This block carries a 25 mm roll spindle in a tilting head, on two 25 x 37 x 7 mm ball bearings. From the tilt axis, the roll axis lies 15 mm higher and runs fore and aft. Welded side plates stand 57.6 to 58.4 mm apart, the near one (toward -y) 29 mm from the roll axis. Both have M6 countersunk holes 21 mm behind, 22 and 46 mm ahead of the tilt axis, all 2 mm below it. An index plate seats 70 mm ahead, with four M5 screws 22.5 mm to each side and 13 mm above and below the roll axis, and two 4 mm dowels level with it, 23.5 mm out. A spring's bracket pushes up from 10 mm below the tilt axis. With the head tipped, the spring's 10 mm rod crosses beneath, its centre 13.5 mm below that axis at 28 mm behind. The front bearing carries 1,200 N. A rolled guard of 68 mm inside radius limits the rear. Yearly need: 30.

Bearing alignment decides the process. One bore, 37 mm and 95 mm deep, takes both bearings, so they line up by themselves; a 3 mm lip with a 33 mm hole stops the rear one. That puts them 88 mm apart between centres, and the wider the spacing, the lower the bearing load.

The block is milled from 304 flat bar, 98 x 57 x 50 mm. At 57 mm it enters even the narrowest welded fork, and a shim fills the rest. The bore leaves 6.5 mm above and below. Three M6 threads in each side and four M5 in front are 12 and 11 mm deep. The dowel holes are reamed in the same set-up as the bore, so the index plate sits true to the spindle.

The spring's rod would cut 1.5 mm into the underside at the rear. A groove 16 mm wide and 3.5 mm deep clears it by 2 mm and still leaves 3 mm under the bore.

The model, in CadQuery:

```python
"""Head block.

The origin is on the roll axis at the front face, 70 mm ahead of the tilt axis and 15 mm above it; x runs forward, z up.
Where a comment says only "the axis", it means the tilt axis.
"""

from math import cos, radians, sin
import cadquery as cq

SKIN = 1
CHEEK = 6
PITCH = {3: 0.5, 4: 0.7, 5: 0.8, 6: 1, 8: 1.25, 10: 1.5, 12: 1.75}
TAP_DRILL = {3: 2.5, 4: 3.3, 5: 4.2, 6: 5, 8: 6.8, 10: 8.5, 12: 10.2}
LEAD = 0.5  # lead-in chamfer of bores, spigots and shaft ends
TILT_Z = 655
HEAD_Y = 35
NOSE = 70
INNER_Y = HEAD_Y - CHEEK
BLOCK_REAR, BLOCK_LOW, BLOCK_TOP, BLOCK_LEAD = -28, -10, 40, 1  # from the axis
BLOCK_SIDES = (-INNER_Y, INNER_Y - SKIN)  # it enters the welded fork with play, which a shim then fills
BLOCK_SCREWS, BLOCK_THREAD_L, SECTOR_THREAD_L = [(-21, -2), (22, -2), (46, -2)], 12, 11
GROOVE_W, GROOVE_DEPTH, GROOVE_END = 16, 3.5, 20  # its round end is centred GROOVE_END ahead of the axis
ROLL_Z = 670
ROLL_UP = ROLL_Z - TILT_Z
BEARING_OD = 37
BEARING_LIP = 33
BEARING_DEPTH = NOSE - BLOCK_REAR - 3
FLANGE_PCD = 52
SECTOR_SCREWS = (30, 150, 210, 330)
DOWEL_D = 4
DOWEL_Y = 23.5
DOWEL_IN = 9
SIDES = (-1, 1)  # near, far


def polar(radius, angle):
    return radius * cos(radians(angle)), radius * sin(radians(angle))


def tapped(body, plane, points, d, depth):
    """Blind threads at the points of a plane; the drill goes three pitches further."""
    return (
        body.copyWorkplane(cq.Workplane(plane))
        .pushPoints(points)
        .hole(d, depth)
        .pushPoints(points)
        .hole(TAP_DRILL[d], depth + 3 * PITCH[d])
    )


SECTOR_SCREWS_AT = [polar(FLANGE_PCD / 2, angle) for angle in SECTOR_SCREWS]  # y and z from the roll axis
DOWELS_AT = [(s * DOWEL_Y, 0) for s in SIDES]

block = (
    cq.Workplane("YZ")
    .moveTo(sum(BLOCK_SIDES) / 2, (BLOCK_TOP + BLOCK_LOW) / 2 - ROLL_UP)
    .rect(BLOCK_SIDES[1] - BLOCK_SIDES[0], BLOCK_TOP - BLOCK_LOW)
    .extrude(BLOCK_REAR - NOSE)
    .faces("<X")
    .edges()
    .chamfer(BLOCK_LEAD)
)
block = (
    block.copyWorkplane(cq.Workplane("YZ"))
    .pushPoints([(0, 0)])
    .cskHole(BEARING_OD, BEARING_OD + 2 * LEAD, 90, depth=BEARING_DEPTH)
    .pushPoints([(0, 0)])
    .hole(BEARING_LIP)
    .pushPoints(DOWELS_AT)
    .hole(DOWEL_D, DOWEL_IN)
)
block = tapped(block, cq.Plane.named("YZ"), SECTOR_SCREWS_AT, 5, SECTOR_THREAD_L)

for x, z in BLOCK_SCREWS:
    for y in BLOCK_SIDES:
        side = cq.Plane(origin=(x - NOSE, y, z - ROLL_UP), xDir=(1, 0, 0), normal=(0, y, 0))
        block = tapped(block, side, [(0, 0)], 6, BLOCK_THREAD_L)

# room for the gas spring's extension
groove = (
    cq.Workplane("XY", origin=(BLOCK_REAR - NOSE, 0, BLOCK_LOW - ROLL_UP))
    .slot2D(2 * (GROOVE_END - BLOCK_REAR) + GROOVE_W, GROOVE_W)
    .extrude(GROOVE_DEPTH)
)

result = block.cut(groove)
```
